- Job: a seat for the flight controller, about 50 mm square, on top of a drone's hub. The controller is taped or tied down.
- It lies flat on the hub's upper plate. Datum: the common centre.
- Four M3 screws go through both plates into standoffs, on a 45 mm radius at 60, 120, 240 and 300 degrees.
- The plate below has six radial slots for ties, 5.5 mm wide, from 12 to 38 mm out, at every 60 degrees from zero. Between them it is open.
- Load: a 100 g controller at 3 g, about 3 N.
- Used outdoors; must not short a bare board; as light as practical.
- 300 needed each year.

With only 3 N to carry, weight and insulation decide: 1.5 mm phenolic laminate, routed.

The plate below is solid only along six spokes, so I give this one six arms that lie on them and cut away the rest. It measures 104 mm over the tips, which leaves 5.3 mm of sheet outside each screw hole. The valleys between the arms have 4 mm corners that a router cutter can follow.

A slot in each arm, 5.5 mm wide and 12 to 40.5 mm out, lies over the slot below, so a tie passes straight through. About 5 mm of sheet stays on each side of its outer end. All six arms have a 3.4 mm hole though only four are used, so the seat can be fitted in any of six positions.

The model, in CadQuery:

```python
"""Star plate."""

from math import cos, hypot, radians, sin
import cadquery as cq

ARMS = 6
ARM_ANGLES = [360 / ARMS * k for k in range(ARMS)]
SHEET = 1.5  # thickness of the laminate
M3_CLEAR = 3.4
STAR_SLOT = (12, 40.5)
SPOKE_SLOT_W = 5.5
STAR_R, STAR_TIP, STAR_VALLEY = 45, (52, 6.3, 6), (21, 4)


def turned(x, y, angle):
    c, s = cos(radians(angle)), sin(radians(angle))
    return x * c - y * s, x * s + y * c


def from_axis(edge):
    return hypot(edge.Center().x, edge.Center().y)


tip_x, tip_y, tip_r = STAR_TIP
valley_x, valley_r = STAR_VALLEY
spoke = [(tip_x, -tip_y), (tip_x, tip_y), turned(valley_x, 0, 180 / ARMS)]
rim = [turned(x, y, angle) for angle in ARM_ANGLES for x, y in spoke]

star = (
    cq.Workplane("XY")
    .polyline(rim)
    .close()
    .extrude(SHEET)
    .edges("|Z")
    .filter(lambda e: from_axis(e) > tip_x)
    .fillet(tip_r)
    .edges("|Z")
    .filter(lambda e: from_axis(e) < valley_x + 1)
    .fillet(valley_r)
)
slots = (
    cq.Workplane("XY")
    .polarArray(sum(STAR_SLOT) / 2, 0, 360, ARMS)
    .slot2D(STAR_SLOT[1] - STAR_SLOT[0], SPOKE_SLOT_W)
    .extrude(SHEET)
)
holes = (
    cq.Workplane("XY")
    .polarArray(STAR_R, 0, 360, ARMS)
    .circle(M3_CLEAR / 2)
    .extrude(SHEET)
)

result = star.cut(slots).cut(holes)
```
